- Name plate for the front of an outdoor solar inverter. Only the plain plate is wanted here, not its lettering.
- It sits on the flat, powder-coated aluminium front cover, centred 182 mm below the cover's middle.
- The sealed electronics chamber lies directly behind that spot, and the cover must stay tight to IP66.
- It carries no load but its own weight. People may brush against it when they handle the cover.
- Sun, rain and -25 to 50 °C.
- 20,000 a year.

A plate on this cover mustn't cost it its seal. Rivets or screws would pierce the sheet inside the gasket's ring, so the badge has no holes and is glued on by its whole back, 100 × 22 mm.

I blank it from 1 mm 5052 aluminium. The cover is aluminium too, so both grow alike between -25 and 50 °C and the glue isn't sheared. The plate weighs 100 × 22 × 1 mm × 0.0027 g/mm³ = 6 g, which is nothing for that area of glue.

The corners have a 2 mm radius, so that no sharp point catches a hand or a cloth. Tumbling takes off the blanking burr, and 20 µm of anodising, sealed, protects the bare metal from the weather.

CAD program (CadQuery, mm):

```python
"""Badge."""

import cadquery as cq

BADGE = (100, 22)
BADGE_T = 1

result = (
    cq.Workplane("XY")
    .box(*BADGE, BADGE_T, centered=(True, True, False))
    .edges("|Z")
    .fillet(2)
)
```
